Four short links push up the cast aluminium frame that lifts a robot's table. Each link hangs on a pin that sticks out of the frame like a stub, and this pin is yours: 6,000 a year.

Datum is the frame's outer face. The bore in the frame is 20 mm, 43 deep and blind. An M8 thread meets it from below, 21 mm in from the face. The link is 15 thick, has a lined bush of 20 bore, and swings a few degrees with every lift. It needs 1 mm of side play, must not rub on the frame, and comes off for service while the pin stays.

With a full, off-centre shelf in a hard stop one pin carries 5 kN at the link's middle. The pin must not work loose in the aluminium over the years.

Aluminium is the weak partner here, so the pin sits deep. With 42 mm in the frame and the load 10 mm outside it, the peak pressure is about 32 MPa. With 19 mm it would be near 95. For the same reason the press is light, 0.03 mm over the bore. A groove 9 wide with a 16 mm root lies over the M8 thread, so a set screw holds the pin if the press ever relaxes.

A collar 28 across and 2 thick stops the pin at the face and keeps the link off the frame. The running part is ground to 19.96. A circlip groove 18 from the face leaves the link its 1 mm of play.

Bending is worst at the groove's edge, where an estimated 63 N m on the 16 mm root gives about 160 MPa. The steel is 42CrMo4, turned, hardened for the bush's sake, and ground on both seats.

The model, in build123d:

```python
"""Lug pin. The pivot pin for the aluminium lift frame: a long, light press, and a groove for its set screw."""

from build123d import *

LOCK_GROOVE = (16, 9)
LINK_T = 15
PIN_D = 20
PIN_COLLAR = 2
LUG_PRESS = 0.03
RUN_FIT = 0.04
LINK_PLAY = 1
LUG_SHANK = 42
PIN_COLLAR_D = 28
PIN_TIP = 4
CLIP_GROOVE = (19, 1.3)


def turned(points):
    """The solid of revolution of a half section (r, z)."""
    with BuildPart() as solid:
        with BuildSketch(Plane.XZ):
            Polygon(*points, align=None)
        revolve(axis=Axis.Z)
    return solid.part


def tube(outer, inner, length):
    with BuildPart() as sleeve:
        with BuildSketch():
            Circle(outer / 2)
            Circle(inner / 2, mode=Mode.SUBTRACT)
        extrude(amount=length)
    return sleeve.part


PIN_GROOVE = PIN_COLLAR + LINK_T + LINK_PLAY


def collared_pin(shank, tight, tip=PIN_TIP):
    press, run, end = (PIN_D + tight) / 2, (PIN_D - RUN_FIT) / 2, PIN_GROOVE + tip
    with BuildPart() as pin:
        add(turned([(0, -shank), (press, -shank), (press, 0), (PIN_COLLAR_D / 2, 0), (PIN_COLLAR_D / 2, PIN_COLLAR), (run, PIN_COLLAR), (run, end), (0, end)]))
        chamfer([pin.edges().filter_by(GeomType.CIRCLE).sort_by(Axis.Z)[k] for k in (0, -1)], 0.8)
        with Locations((0, 0, PIN_GROOVE)):
            add(tube(PIN_COLLAR_D, *CLIP_GROOVE), mode=Mode.SUBTRACT)
    return pin.part


with BuildPart() as pin:
    add(collared_pin(LUG_SHANK, LUG_PRESS))
    with Locations((0, 0, -(LUG_SHANK + LOCK_GROOVE[1]) / 2)):
        add(tube(PIN_COLLAR_D, *LOCK_GROOVE), mode=Mode.SUBTRACT)

result = pin.part
```
